A toy robot for children from 3 years wears an aerial on its right ear. It is the highest point of the toy, so it meets the floor first in a fall and faces first in play.

Measured from the centre of the ear's outer face:

- The ear's wall is 1.6 mm thick. It has a slot 3.1 mm wide (front to back) and 4.1 mm high, half in each of the two helmet shells that close on it from front and rear.
- Behind the wall the helmet is hollow.
- The ear is about 15 mm across.
- The tip should end about level with the helmet's crest, 35 mm up.
- A launcher stands 10 mm outward of the ear's face.
- The tip must be blunt, at least 4 mm across, and must give way when pressed.
- A child must not be able to pull the aerial off or turn it.

Yearly need: 100,000.

The highest point of a toy that falls and gets close to eyes should bend, so the whole piece is TPU, which springs back. Injection moulding makes it in one shot, parted along the middle of the mast.

The mast tapers from 3.6 to 2.4 mm, so it bends along its length and not only at the foot. A 5.4 mm ball makes the tip blunt and brings it to just under 36 mm.

At the foot, a round hub 11.2 mm across covers the slot from outside. Behind it a 3 x 4 mm key fills the slot and stops the mast from turning. A flange of 5.2 x 6 mm sits inside the wall. It is larger than the slot, so once the two shells are closed the aerial can't be pulled out by hand. No glue or screw is needed. The aerial reaches less than 5 mm outward and stays well clear of the launcher.

CAD program (build123d, mm):

```python
"""Antenna. The centre of the ear's outer face is at (-25.3, 0, 305): z is the height above the floor, -x points outward from the ear and +y to the rear."""

import math
from build123d import *

Z = Vector(0, 0, 1)
SIDE = Plane.YZ
HEAD_TOP = 340
EAR_Z = 305
EAR_X = 25
MAST_X, MAST_BALL = -27.2, 5.4


def contour(outline):
    """A closed wire through corners (u, v) or (u, v, radius)."""
    corners, turns = [Vector(*p[:2]) for p in outline], []
    for k, p in enumerate(corners):
        r = outline[k][2] if len(outline[k]) > 2 else 0
        a, b = (corners[k - 1] - p).normalized(), (corners[(k + 1) % len(corners)] - p).normalized()
        half = math.radians(a.get_angle(b)) / 2
        turns.append((p + a * r / math.tan(half), p + (a + b).normalized() * (r / math.sin(half) - r), p + b * r / math.tan(half)) if r else (p,))
    edges = []
    for turn, following in zip(turns, turns[1:] + turns[:1]):
        edges += [Edge.make_three_point_arc(*turn)] if len(turn) > 1 else []
        edges.append(Edge.make_line(turn[-1], following[0]))
    return Wire(edges)


def shrunk(outline, by, axis=False):
    """The outline moved inward; with axis, an edge on u = 0 stays."""
    corners = [Vector(*p[:2]) for p in outline]
    edges = list(zip(corners, corners[1:] + corners[:1]))
    hand = math.copysign(1, sum(a.cross(b).Z for a, b in edges))
    lines = [(Z.cross(b - a).normalized() * hand, 0 if axis and a.X == b.X == 0 else by) for a, b in edges]
    moved = []
    for k, p in enumerate(corners):
        (m, s), (n, t) = lines[k - 1], lines[k]
        turn = m.cross(n).Z
        u, v = (p.X + (s * n.Y - t * m.Y) / turn, p.Y + (t * m.X - s * n.X) / turn) if abs(turn) > 1e-6 else tuple(p + n * t)[:2]
        radius = outline[k][2] if len(outline[k]) > 2 else 0
        moved.append((round(u, 9), round(v, 9), radius and max(radius - by * math.copysign(1, turn * hand), 0.2)))
    return moved


def oblong(u0, u1, v0, v1, radius=0):
    return [(u0, v0, radius), (u1, v0, radius), (u1, v1, radius), (u0, v1, radius)]


def pad(plane, outline, start, end, draft=0.0):
    """The outline extruded from start to end above the plane, narrowing by the draft."""
    first = plane.offset(start) * contour(outline)
    if not draft:
        return Solid.extrude(Face(first), plane.z_dir * (end - start))
    return Solid.make_loft([first, plane.offset(end) * contour(shrunk(outline, abs(end - start) * math.tan(math.radians(draft))))], ruled=True)


def spun(plane, profile, inset=0.0, seam=37):
    """The profile (radius, height) revolved about the plane's normal."""
    section = Plane(plane.origin, x_dir=plane.x_dir, z_dir=-plane.y_dir) * Face(contour(shrunk(profile, inset, axis=True) if inset else profile))
    axis = Axis(plane.origin, plane.z_dir)
    return Solid.revolve(section.rotate(axis, seam), 360, axis)


def rod(at, way, length, d, end_d=None):
    plane = Plane(at, z_dir=way)
    plane = Plane(at, x_dir=plane.x_dir * 0.8 + plane.y_dir * 0.6, z_dir=way)
    return Solid.make_cylinder(d / 2, length, plane) if end_d in (None, d) else Solid.make_cone(d / 2, end_d / 2, length, plane)


with BuildPart() as antenna:
    ear = SIDE.shift_origin((0, 0, EAR_Z))
    add(spun(ear, [(0, -EAR_X - 0.35), (5.6, -EAR_X - 0.6), (5.6, -28.2), (3, -29.2), (0, -29.5)]))  # hub
    add(rod((MAST_X, 0, EAR_Z + 3), Z, HEAD_TOP - EAR_Z - 6, 3.6, 2.4))
    with Locations((MAST_X, 0, HEAD_TOP - 2)):
        Sphere(MAST_BALL / 2)
    add(pad(SIDE, oblong(-1.5, 1.5, EAR_Z - 2, EAR_Z + 2), -23, -26))  # key
    add(pad(SIDE, oblong(-2.6, 2.6, EAR_Z - 3, EAR_Z + 3), -22, -23.3))  # flange behind the ear

result = antenna.part
```
